The carrier joins a mixer's tray, which must not spin, to a crank pin that leans 20° and circles at up to 60 rpm. From the point where the pin's axis crosses the shaft's, two 6000 bearings (10 x 26 x 8 mm, centres 18 mm apart) end 34.5 mm up the pin, under a disc with a 50.1 mm recess and four M4 screws on a 42 mm circle; the pin's collar below them is 13 mm thick, its hub starts at -8 mm, and a 5 mm dowel must stand square to the pin at the crossing and hold a ball 31 mm out in a fixed fork, 25 to 37 mm from the shaft and reaching 14 mm above the crossing. A hand on the tray loads it with 80 N at 200 mm from the bearings and the ball with 175 N; 2,000 a year, working dry.

A leaning hand gives 80 × 200 = 16,000 N mm, or 16,000 / 18 = 890 N on each bearing. Both sit in one 26.02 mm bore, turned in a single set-up so that they line up. It is 26.2 mm deep, 0.2 mm more than the bearings and their spacer, so the disc closes on the flange.

The 50 mm flange is 8 mm thick, which gives the M4 threads twice their diameter; the worst screw sees at most 16,000 / 42 = 380 N. At its lowest the flange passes little more than 2 mm above the fork, so it could not be much thicker.

Below the bearings the bore narrows to 21 mm and, 2.8 mm further down, to 15 mm, 1 mm clear of the collar all round. In the 34 mm barrel that leaves 9.5 mm of wall for a blind hole 7 mm deep, into which the dowel is pressed. A 21 mm bore would leave 6.5 mm, and the hole would break through. The barrel ends 2 mm above the hub.

The model, in build123d:

```python
"""Carrier. z runs up the pin's axis from the flange's top face, so the crossing is at z = -34.5."""

import math
from build123d import *

BEARING_D = 26
BEARING_W = 8
SEAT_D = BEARING_D + 0.02
SPACER_L = 10
STACK = 2 * BEARING_W + SPACER_L
SEAT_DEPTH = STACK + 0.2
BARREL_D, THROAT_D, NECK_D, FLANGE_D, FLANGE_T, FLANGE_PCD = 34, 21, 15, 50, 8, 42
BLOCK_L, CARRIER_L = 29, 40.5
CARRIER_TOP = 34.5
DOWEL_PRESS = 0.02
DOWEL_GRIP = 7
LEAD_IN = 0.4
GUIDE_PIN = (5, 30)
DOWN = (Align.CENTER, Align.CENTER, Align.MAX)


def circle_of(d, count=4, start=45):
    return [(d / 2 * math.cos(a), d / 2 * math.sin(a)) for a in (math.radians(start + k * 360 / count) for k in range(count))]


def turned(*outline):
    """A solid of revolution about z from its (radius, z) corners."""
    return Solid.revolve(Face(Wire.make_polygon([(r, 0, z) for r, z in outline])), 360, Axis.Z)


def make_bearing_block(length=BLOCK_L):
    with BuildPart() as block:
        Cylinder(FLANGE_D / 2, FLANGE_T, align=DOWN)
        Cylinder(BARREL_D / 2, length, align=DOWN)
        CounterBoreHole(NECK_D / 2, SEAT_D / 2, SEAT_DEPTH)
        Hole(THROAT_D / 2, BLOCK_L)
        chamfer(block.edges().group_by(Axis.Z)[-1], 0.5)
        chamfer(block.edges().group_by(Axis.Z)[0].sort_by(SortBy.RADIUS)[-1], 0.5)
        with Locations(*circle_of(FLANGE_PCD)):
            Hole(2)
    return block.part


with BuildPart() as carrier:
    add(make_bearing_block(CARRIER_L))
    r = (GUIDE_PIN[0] - DOWEL_PRESS) / 2
    with Locations(Location((BARREL_D / 2, 0, -CARRIER_TOP), (0, 90, 0))):  # the guide pin is pressed to this hole's floor
        add(turned((0, 0), (r + LEAD_IN, 0), (r, -LEAD_IN), (r, -DOWEL_GRIP), (0, -DOWEL_GRIP - 0.6 * r)), mode=Mode.SUBTRACT)

result = carrier.part
```
